- Job: guards the cables that rise through the middle of a robot's base joint, and keeps the gear grease off them. It turns with the upper half of the joint, ±185° at up to 100°/s.
- Heights are from the robot's feet, on the joint's axis.
- Upper casting: a 90 mm bore from 364 to 385, with a flat face at 385. The pipe is fixed here and goes in from above.
- Lower casting: a lip seal for a 90 mm shaft, from 138 to 150, runs on the pipe.
- Between them a gear hub with a 94 mm bore spins round the pipe at about 600 rpm, from 166 to 348.
- A push-in cable bushing for an 80 mm hole goes in each mouth.
- The cables turn upward below the pipe, so it may not reach lower than 120.
- Load: seal drag and rubbing cables only.
- 600 a year.

The seal and the bushings settle most of the section: 90 mm outside, 80 mm inside, so a 5 mm wall. That leaves 2 mm all round to the spinning hub. I turn it from C45, because the seal needs a round, true surface and the fit must be concentric with it.

The pipe runs from 128 to 391 mm. Its lower end passes 10 mm below the seal, so the lip runs on full diameter and not on the lead-in.

The pipe enters the seal from above. A 0.5 mm chamfer would leave an 89 mm nose, where a lip for a 90 mm shaft needs 85.5 mm or less; such a nose can fold or cut the lip and let grease through. So the lower end tapers to 85 mm over its last 6 mm, about 23° a side, which still leaves 4 mm of full diameter below the seal. The lower bushing has an 88 mm collar, so it goes in after the pipe has passed the seal.

At the top it is pressed into the casting. A thin wall gives when squeezed, so the seat is 0.08 mm over size, more than a solid shaft would need. Only this short upper length is oversize; the rest is 90 mm and slides through the bore until the last 23 mm. A 96 mm head, 6 mm high, lands on the casting's face, sets the height and stops the pipe from dropping into the gears. No screws are needed for so small a load.

The model, in CadQuery:

```python
"""Cable pipe."""

import cadquery as cq

LEAD = 0.5  # lead-in chamfer
PIPE_PRESS = 0.08

PIPE_D = 90
NOSE_D, NOSE_LONG = 85, 6  # the lower end tapers, to enter the seal without harm to its lip
ROOF_Z = 383
GEAR_ROOM = (190, 364)
START, TOP = 128, ROOF_Z + 8
BORE_D, COLLAR_D = 80, 96

bore, pipe, collar = BORE_D / 2, PIPE_D / 2, COLLAR_D / 2
press = (PIPE_D + PIPE_PRESS) / 2

# half section as (radius, z), with a lead-in on each edge
profile = [
    (bore + LEAD, START),
    (NOSE_D / 2, START),
    (pipe, START + NOSE_LONG),
    (pipe, GEAR_ROOM[1] - 2),
    (press, GEAR_ROOM[1] - 2),
    (press, ROOF_Z + 2),
    (collar - LEAD, ROOF_Z + 2),
    (collar, ROOF_Z + 2 + LEAD),
    (collar, TOP - LEAD),
    (collar - LEAD, TOP),
    (bore + LEAD, TOP),
    (bore, TOP - LEAD),
    (bore, START + LEAD),
]

result = cq.Workplane("XZ").polyline(profile).close().revolve(360, (0, 0, 0), (0, 1, 0))
```
